- Closes one end of an extruded rail and steadies the free end of a drive screw; 1,500 needed yearly.
- Datum: the screw's axis and the rail's end face.
- Rail: four M4 threads at ±22 across, ±16 up.
- Screw end: 608 bearing (8 x 22 x 7), 2 to 9 mm behind the face. It must slide lengthwise, since the screw is held at its other end.
- Two rubber buffers with M4 studs 6 mm long, at ±26.5 across on the rail side. A runaway carriage hits them with up to 1,000 N in all.
- A limit switch in an M5 barrel 25 mm long, 12 to one side and 10.5 above the axis. Its tip reaches about 6 mm into the rail and is set lengthwise on each machine.
- Room: 24 mm below the axis, 30 mm behind the face.
- Indoors, occasional damp.

Everything here is a hole square to one face, so I mill the block from aluminium flat bar; a casting would still need all of them machined.

It is 66 x 44 x 12 mm. The width takes the buffers at ±26.5, and the half height of 22 stays inside the 24 below the axis. The buffers sit 4.5 mm outside the rail screws and midway between the upper and lower ones, so a 1,000 N hit pulls on four M4 screws with 250 N each. Each side of the block bends over the 32 mm between its two screws: 500 N x 32 mm / 4 = 4 N m, which on the 18 x 12 mm left beside the bearing seat and the buffer's thread gives about 9 MPa, little for aluminium.

Twelve millimetres covers the bearing's position with material on both sides. The 22 mm seat goes right through, without a shoulder, so the bearing can float.

The buffer threads are blind, 7 mm deep for 6 mm studs. The switch's hole is tapped M5 right through, so turning the barrel sets its switching point. It leaves a wall of about 2.4 mm to the bearing seat, enough because the bearing carries no thrust.

CAD program (CadQuery, mm):

```python
"""End block. The origin lies on the screw's axis and y points down, so the switch's hole is above the axis, on the right as seen from the rail."""

import cadquery as cq

SIDES = (-1, 1)  # near, far
PITCH = {3: 0.5, 4: 0.7, 5: 0.8, 6: 1}
CLEAR = {3: 3.4, 4: 4.5, 5: 5.5, 6: 6.6}
PORT_Y = 22
PORT_Z = 16
BLOCK_W = 66
BLOCK_R = 5
END_BLOCK_H = 44
END_BLOCK_T = 12
REED_AT = (-12, 10.5)
REED_D = 5
END_BEARING = (8, 22, 7)
BUFFER_Y = 26.5


def grid(centre, pitch):
    return [(centre[0] + i * pitch[0] / 2, centre[1] + j * pitch[1] / 2) for i in SIDES for j in SIDES]


PORTS = grid((0, 0), (2 * PORT_Y, 2 * PORT_Z))


def tapped(d, depth):
    """The room of a blind thread, from z = 0 down: the thread, the drill's run beyond it and its point."""
    core, floor = (d - PITCH[d]) / 2, depth + 3 * PITCH[d]
    return (
        cq.Workplane("XZ")
        .polyline([(0, 0), (0, -floor - 0.6 * core), (core, -floor), (core, -depth), (d / 2, -depth), (d / 2, 0)])
        .close()
        .revolve(360, (0, 0, 0), (0, 1, 0))
    )


BUFFER_THREAD = 6
REED_HOLE = (REED_AT[0], -REED_AT[1])


def block(height, thickness):
    """A block on the rail's end. z = 0 is the face that lies on the rail."""
    thread = tapped(4, BUFFER_THREAD + 1)
    return (
        cq.Workplane("XY")
        .rect(BLOCK_W, height)
        .extrude(-thickness)
        .edges("|Z")
        .fillet(BLOCK_R)
        .faces(">Z")
        .workplane(origin=(0, 0, 0))
        .pushPoints(PORTS)
        .hole(CLEAR[4])
        .cut(thread.translate((-BUFFER_Y, 0, 0)))
        .cut(thread.translate((BUFFER_Y, 0, 0)))
    )


def seat(d, depth):
    """The room of a bearing seat with its lead-in."""
    return (
        cq.Workplane("XZ")
        .polyline([(0, 0), (0, -depth), (d / 2, -depth), (d / 2, -0.5), (d / 2 + 0.5, 0)])
        .close()
        .revolve(360, (0, 0, 0), (0, 1, 0))
    )


end_block = (
    block(END_BLOCK_H, END_BLOCK_T)
    .cut(seat(END_BEARING[1], END_BLOCK_T))  # the bearing floats in it
    .faces(">Z")
    .workplane(origin=(0, 0, 0))
    .pushPoints([REED_HOLE])
    .hole(REED_D)
)

result = end_block
```
